A plastic gear, the output of a robot joint, drives an open metal frame that is screwed onto it. This part lies between them and spreads the clamping force. Everything is centred on the gear's axis.

- Gear side: a flat face 65 mm across, with M3 threads at 27 mm radius, at 0, 90, 180 and 270°. A metal shaft flange, 40 mm across, lies flush in its middle; the shaft's bore is 17 mm.
- Frame side: a 76 mm square face with clearance holes on the same four places, or a round board 72 mm across.
- The part must stay inside the 76 mm square as it turns.
- Load: 10 N m about the axis, or the same as tilt, which pulls 185 N on a screw.
- It adds to the weight that the robot lifts, and to the width of the joint.
- 40 pieces a year, used indoors.

Screw heads in an open frame press on narrow pads, and plastic under such pads would creep. A full disc of aluminium between them spreads the load over the gear's face.

I make it 72 mm across, covering the 65 mm face and matching the round board. The thickness is 1.9 mm. Torque puts 10/(4 x 0.027) = 93 N on each screw, or 93/(3 x 1.9) = 16 MPa on the hole's edge. Outside each 3.4 mm hole 7.3 mm of metal remains.

Laser cutting from 6061-T6 suits 40 flat pieces a year, and windows cost only cutting time. An 18 mm hole leaves the shaft's bore open. Four windows lie at 45°, between the screws, where they save weight and leave the metal around the screws whole. The small round holes and the four slots near the rim have no duty in the joint. Tumbling breaks the edges.

CAD program (FreeCAD, mm):

```python
"""Output plate."""

import math
import FreeCAD as App
import Part
from FreeCAD import Vector

PLATE = 1.9
BOLT_R = 27  # gear and frame are joined by four M3 screws on this radius
M3_CLEAR = 3.4
DISC_D = 72  # the same as the round board
WINDOW_AT, WINDOW_R, WINDOW_END = 20, 7, 23.5


def polar(r, degrees):
    return Vector(r * math.cos(math.radians(degrees)), r * math.sin(math.radians(degrees)), 0)


FACE_BOLTS = [polar(BOLT_R, a) for a in (0, 90, 180, 270)]


def around(shape):
    return [shape.rotated(Vector(0, 0, 0), Vector(0, 0, 1), a) for a in (45, 135, 225, 315)]


def face_holes(d=M3_CLEAR):
    return [Part.makeCylinder(d / 2, PLATE, p) for p in FACE_BOLTS]


def output_windows():
    window = Part.makeCylinder(WINDOW_R, PLATE, Vector(WINDOW_AT, 0, 0))
    window = window.common(Part.makeBox(WINDOW_END, 2 * WINDOW_END, PLATE, Vector(0, -WINDOW_END, 0)))
    # the two upright edges where the round meets the flat end
    corners = [e for e in window.Edges if abs(e.CenterOfMass.z - PLATE / 2) < 1e-4]
    return around(window.makeFillet(1.5, corners))


def slot(length, width, x):
    r = width / 2
    y = length / 2 - r
    wire = Part.Wire([
        Part.LineSegment(Vector(x + r, -y, 0), Vector(x + r, y, 0)).toShape(),
        Part.Arc(Vector(x + r, y, 0), Vector(x, y + r, 0), Vector(x - r, y, 0)).toShape(),
        Part.LineSegment(Vector(x - r, y, 0), Vector(x - r, -y, 0)).toShape(),
        Part.Arc(Vector(x - r, -y, 0), Vector(x, -y - r, 0), Vector(x + r, -y, 0)).toShape(),
    ])
    return Part.Face(wire).extrude(Vector(0, 0, PLATE))


plate = Part.makeCylinder(DISC_D / 2, PLATE)
cuts = [Part.makeCylinder(9, PLATE)]
cuts += output_windows() + face_holes()
cuts += [Part.makeCylinder(1.6, PLATE, polar(15, a)) for a in (90, 270)]
cuts += around(slot(12, 2.2, 30))
for angle in (20, 70):
    cuts += [Part.makeCylinder(1.1, PLATE, polar(32, angle + a)) for a in (0, 90, 180, 270)]

result = plate.cut(cuts)
Part.show(result)
```
